A small wheel at the back of a robotic mower needs its axle.

The wheel is 39.4 mm over its hub faces, with a bore of 6.3 mm at each face that widens toward the middle. It runs between the two legs of a glass-filled nylon fork. The legs are 3.5 mm thick and 47.3 mm apart over their outsides, with holes of 5.945 mm in line. The axle stays still in the fork while the wheel turns on it, and it must not work its way out.

The hardest knock puts 310 N on the wheel. There will be no grease, only water, soil and fertiliser. Outside the legs, up to 4 mm is free on one side; nothing should stick out on the other. Sixty thousand a year.

A pin with a head does this, and heading forms it from wire in one blow without cutting. Stainless 304 stands water and fertiliser and heads well.

The shank is 6 mm. That is 0.055 mm over the legs' holes, so it presses in, and 0.3 mm under the wheel's bore, so the wheel runs free. The press alone could let the pin work its way out, for the spread of a moulded hole can use up the 0.055 mm. So a straight knurl is rolled on after heading, from 0.5 to 3 mm under the head and 6.3 mm across its crests. Even in a hole of 6 mm the crests bite 0.15 mm deep, and the grooves between them take up the plastic that they push aside. The crests are as wide as the wheel's bore, so the knurl ends 0.5 mm short of the leg's inner face and bites in that leg only. If the 310 N sat at mid-span, with 43.8 mm between the legs' centres, bending would be 310 x 43.8 / 4 / 21.2 = 160 MPa. That is below the steel's yield of about 205 MPa. The bore really bears near the legs, so the true stress is lower.

The head is 10 mm across and 1.8 mm high. It stops the pin at the outside of one leg. The shank is 47.4 mm long and ends about flush with the other leg. A chamfer at the tip leads it into both holes.

CAD program (CadQuery, mm):

```python
"""Caster pin."""

import math

import cadquery as cq

CASTER_W = 38
CASTER_PIN_D = 6
FORK_Y = CASTER_W / 2 + 1


def headed(d, length, head_d, head_h, grooves=()):
    """A pin's profile from the head's top to the tip; the head bears at z = 0."""
    r, cuts = d / 2, [p for at, wide, root in grooves for p in ((d / 2, at), (root / 2, at), (root / 2, at + wide), (d / 2, at + wide))]
    return [(0, -head_h), (head_d / 2 - 0.4, -head_h), (head_d / 2, -head_h + 0.4), (head_d / 2, 0), (r, 0), *cuts, (r, length - 0.6), (r - 0.4, length), (0, length)]


CASTER_PIN = (CASTER_PIN_D, 2 * (FORK_Y + 3.7), 10, 1.8)
KNURL_Z, KNURL_L, KNURL_D = 0.5, 2.5, 6.3  # start, length, and size across the crests; it ends within the leg under the head
KNURL_CORE = 5.5  # lies wholly inside the teeth
profile = headed(*CASTER_PIN, [(KNURL_Z, KNURL_L, KNURL_CORE)])

pin = cq.Workplane("XZ").polyline(profile).close().revolve(360, (0, 0, 0), (0, 1, 0))

# The outline of seven squares, each turned a little further, makes the straight knurl's 28 teeth, 5.7 across their roots
step = math.radians(90 / 7)
crest_r = KNURL_D / 2
root_r = crest_r * math.cos(math.pi / 4) / math.cos(math.pi / 4 - step / 2)
teeth = [
    (r * math.cos(a), r * math.sin(a))
    for k in range(28)
    for r, a in ((crest_r, k * step), (root_r, (k + 0.5) * step))
]
knurl = cq.Workplane("XY").workplane(offset=KNURL_Z).polyline(teeth).close().extrude(KNURL_L)

result = pin.union(knurl)
```
